Background: the forearm of a robot hangs on its elbow reducer through this disc. The disc also carries a shaft for the levelling linkage on its other side. Datum: the reducer's output face, with angles about its axis.

- Output: pilot Ø250. Eighteen M16 threads in groups at 0°, 120° and 240°; in each, two on Ø160 at ±10° and four on Ø210 at ±7° and ±21°.
- Grease pockets open in that face at 60°, 180° and 300°, Ø94, centred at 61 mm radius. One needs a drain with an M8 plug.
- Forearm barrel: Ø280 outside, Ø252 bore, its end 6 mm from the datum, welded on.
- Linkage shaft: pilot Ø45 × 6, flange Ø112, six M10 on Ø90.
- Peak torque 6,100 N m, reversing.
- 200 a year.

Welding comes first and accuracy afterwards, so the disc is turned from S355 with stock in the reducer's seat. Seat and M16 holes are finished once the arm is stress-relieved.

A Ø250 seat, 4 mm deep, centres the output. The 10 mm rim is Ø264: it lies on the barrel's end and leaves 8 mm outside it for a weld. A Ø251.8 spigot enters the bore by 20 mm, and a 5 mm bevel on its end makes room for a second seam.

Total thickness is 30 mm, so 26 mm lies under the screw heads. The torque asks 6,100 / (12 × 0.105 + 6 × 0.080) = 3.5 kN of friction per screw, or 23 kN of clamping at 0.15. An M16 gives far more.

On the back, a Ø45 recess 7 mm deep takes the shaft's pilot. The six M10 threads are blind, so they let no grease out. The drain sits at 95 mm radius and 60°, over a pocket.

The model, in OpenSCAD:

```openscad
// Elbow web. Z runs from the rim's free edge toward the linkage shaft; the reducer's output face, the datum, lies at Z = 4.

$fn = 180;
eps = 0.01;

LEAD_IN = 1;
WELD_GAP = 0.1;  // all round, between the spigot and the barrel's bore; weld beads are left out
PITCH = [[3, 0.5], [4, 0.7], [5, 0.8], [6, 1], [8, 1.25], [10, 1.5], [12, 1.75], [16, 2]];
TAP_DRILL = [[3, 2.5], [4, 3.3], [5, 4.2], [6, 5], [8, 6.8], [10, 8.5], [12, 10.2], [16, 14]];
CLEAR = [[3, 3.4], [4, 4.5], [5, 5.5], [6, 6.6], [8, 9], [10, 11], [12, 13.5], [16, 17.5], [20, 22]];
ELBOW_RV_OUT = 250;
ELBOW_RV_BOLT = 16;
ELBOW_RV_CLUSTERS = [[160, [-10, 10]], [210, [-21, -7, 7, 21]]];
SEAT_DEPTH = 4;
BARREL_D = 280;
BARREL_WALL = 14;  // open at one end: the wall alone keeps it round under the arm's plates
// the web's rim lies on the barrel's end; its spigot is bevelled for the seam in the bore
WEB_D = 264;
WEB_T = 30;
WEB_PROUD = 10;
WEB_BEVEL = 5;
ELBOW_DRAIN = [95, 60];
STUB_PCD = 90;
STUB_PILOT_D = 45;
STUB_PILOT_H = 6;
WEB_SPIGOT_D = BARREL_D - 2 * BARREL_WALL - 2 * WELD_GAP;

module polar(r, angle) {
    translate([r * cos(angle), r * sin(angle), 0]) children();
}

// Even places on a circle; they straddle the X axis.
module bolt_circle(pcd, count) {
    for (k = [0 : count - 1])
        polar(pcd / 2, 180 / count + 360 * k / count) children();
}

// The carrier's screws stand in three groups, one on each of its pillars.
module clusters() {
    for (pillar = [0, 120, 240], row = ELBOW_RV_CLUSTERS, a = row[1])
        polar(row[0] / 2, pillar + a) children();
}

module bore(d, depth) {
    translate([0, 0, -depth]) cylinder(d = d, h = depth + eps);
}

// A blind thread, and the core hole three pitches deeper.
module tapped(d, depth) {
    bore(d, depth);
    bore(lookup(d, TAP_DRILL), depth + 3 * lookup(d, PITCH));
}

module grease_port() {
    bore(8, 12);
    bore(lookup(8, TAP_DRILL), WEB_T + 1);
}

// Half section, as radius and height.
module web_section(recess_d, recess_h) {
    polygon([
        [0, SEAT_DEPTH],
        [ELBOW_RV_OUT / 2, SEAT_DEPTH],
        [ELBOW_RV_OUT / 2, LEAD_IN],
        [ELBOW_RV_OUT / 2 + LEAD_IN, 0],
        [WEB_D / 2, 0],
        [WEB_D / 2, WEB_PROUD],
        [WEB_SPIGOT_D / 2, WEB_PROUD],
        [WEB_SPIGOT_D / 2, WEB_T - WEB_BEVEL],
        [WEB_SPIGOT_D / 2 - WEB_BEVEL, WEB_T],
        [recess_d / 2 + LEAD_IN, WEB_T],
        [recess_d / 2, WEB_T - LEAD_IN],
        [recess_d / 2, WEB_T - recess_h],
        [0, WEB_T - recess_h]
    ]);
}

module web(recess_d, recess_h) {
    difference() {
        rotate_extrude() web_section(recess_d, recess_h);
        clusters()
            translate([0, 0, -1]) cylinder(d = lookup(ELBOW_RV_BOLT, CLEAR), h = WEB_T + 2);
    }
}

difference() {
    web(STUB_PILOT_D, STUB_PILOT_H + 1);
    translate([0, 0, WEB_T]) {
        bolt_circle(STUB_PCD, 6) tapped(10, 17);
        polar(ELBOW_DRAIN[0], ELBOW_DRAIN[1]) grease_port();  // grease outlet
    }
}
```
